- Carries the armature of a 250 W, 3,300 rpm motor, drives a gearbox at one end and takes a brake at the other.
- Positions in mm from the front bearing's inner shoulder, positive toward the brake:

  | Neighbour | Bore | From, to |
  |---|---|---|
  | front bearing | 12 | −8, 0 |
  | armature core | 13 | 12, 50 |
  | commutator | 12 | 63, 78.5 |
  | rear bearing | 10 | 80.5, 88.5 |
  | brake hub, 3 × 3 × 6 key | 9.99 | 88.5, 97.5 |

- Gearbox coupling: face at −9, with a slot 5.1 wide, 13 long and 5 deep.
- Torque: 2.1 N m driving, 2.4 N m braking.
- The armature has 0.5 mm of air round it; allow 100 N of sideways magnetic pull.
- The motor must slide off the coupling.
- 20,000 a year.

Stiffness matters more than strength. Taken as 12 mm all along, the shaft sags 100 × 88.5³ / (48 × 206,000 × 1,018) = 0.007 mm between its bearings, against 0.5 mm of air. Twisting by 2.4 N m gives only 12 MPa in the 10 mm end. Plain C45, turned from bar, is enough.

The diameters fall from a 15 mm collar toward the brake: 13, 12, then 10 mm. So core, commutator, rear bearing and hub all go on from one side, and the collar stops both the front bearing and the core. The core and commutator seats are knurled for grip; the bearing seats are ground.

The front end is milled to a tang 5 mm thick and 5 mm long. It has 0.1 mm of play in the slot's width and slides out lengthwise. Chamfers of 0.5 mm help it find the slot.

The hub's keyway is 1.8 mm deep and runs out at the shaft's end.

The part in CadQuery (millimetres):

```python
"""Motor shaft. Z = 0 is the front bearing's shoulder."""

import cadquery as cq

PRESS = 0.02  # interference of pressed hubs and pins, and of keys in P9 keyways
SEAT = 0.01  # interference of bearing rings on their k5 seats
X_MOTOR_FRONT, X_MOTOR_REAR = 35, 123.5
X_COUPLING = 24
COUPLING_LENGTH = 10
COUPLING_GAP = 0.3
TANG, TANG_LENGTH, TANG_CHAMFER = 5, 5, 0.5
X_MOTOR_START = X_COUPLING + COUPLING_LENGTH + COUPLING_GAP - TANG_LENGTH
X_CORE = 55
CORE_BORE = 13
X_COMMUTATOR = 106
COMMUTATOR_BORE = 12
X_HUB_END = 140.5
HUB_KEY = (3, 6)


def stepped(steps, end, chamfer=0.5):
    """The contour of a shaft from (diameter, station where it starts[, chamfer]); outer corners are chamfered."""
    points = []
    for k, (d, start, *own) in enumerate(steps):
        stop = steps[k + 1][1] if k + 1 < len(steps) else end
        before, after = steps[k - 1][0] if k else 0, steps[k + 1][0] if k + 1 < len(steps) else 0
        c = own[0] if own else chamfer
        first, last = (c if d - other > 2 * c + 0.01 else 0 for other in (before, after))
        points += [(d / 2 - first, start), (d / 2, start + first)] if first else [(d / 2, start)]
        points += [(d / 2, stop - last), (d / 2 - last, stop)] if last else [(d / 2, stop)]
    return points


def shaft_section(contour, origin=0):
    points = [(0, contour[0][1]), *contour, (0, contour[-1][1])]
    return cq.Workplane("XZ").polyline([(r, station - origin) for r, station in points]).close()


def key_slot(d, middle, width, length, sunk):
    """A DIN 6885 keyway's outline on the +X side of a shaft, at its floor."""
    floor = cq.Plane(origin=(d / 2 - sunk, 0, middle), xDir=(0, 0, 1), normal=(1, 0, 0))
    return cq.Workplane(floor).slot2D(length, width)


def tang_flats(tip, way):
    """What is milled away on both sides of a tang that lies along X and points along way * Z, with its lead-in."""
    half, root, c = TANG / 2, tip - way * TANG_LENGTH, TANG_CHAMFER
    return (
        cq.Workplane("YZ")
        .polyline([(half, root), (10, root), (10, tip), (half - c, tip), (half, tip - way * c)])
        .close()
        .extrude(10, both=True)
        .mirror("XZ", union=True)
    )


def motor_shaft_steps():
    """The seats of core and commutator are knurled."""
    return [
        (12 + SEAT, X_MOTOR_START),
        (15, X_MOTOR_FRONT + 8),
        (CORE_BORE + PRESS, X_CORE, 0.3),
        (COMMUTATOR_BORE + PRESS, X_COMMUTATOR),
        (10 + SEAT, X_MOTOR_REAR),
    ], X_HUB_END


(steps, end), origin = motor_shaft_steps(), X_MOTOR_FRONT + 8
shaft = (
    shaft_section(stepped(steps, end), origin)
    .revolve(360, (0, 0, 0), (0, 1, 0))
    .cut(tang_flats(X_MOTOR_START - origin, -1))
    .cut(key_slot(10, X_HUB_END - 1.5 - origin, HUB_KEY[0] - PRESS, 2 * HUB_KEY[1], 1.8).extrude(3))
)

result = shaft
```
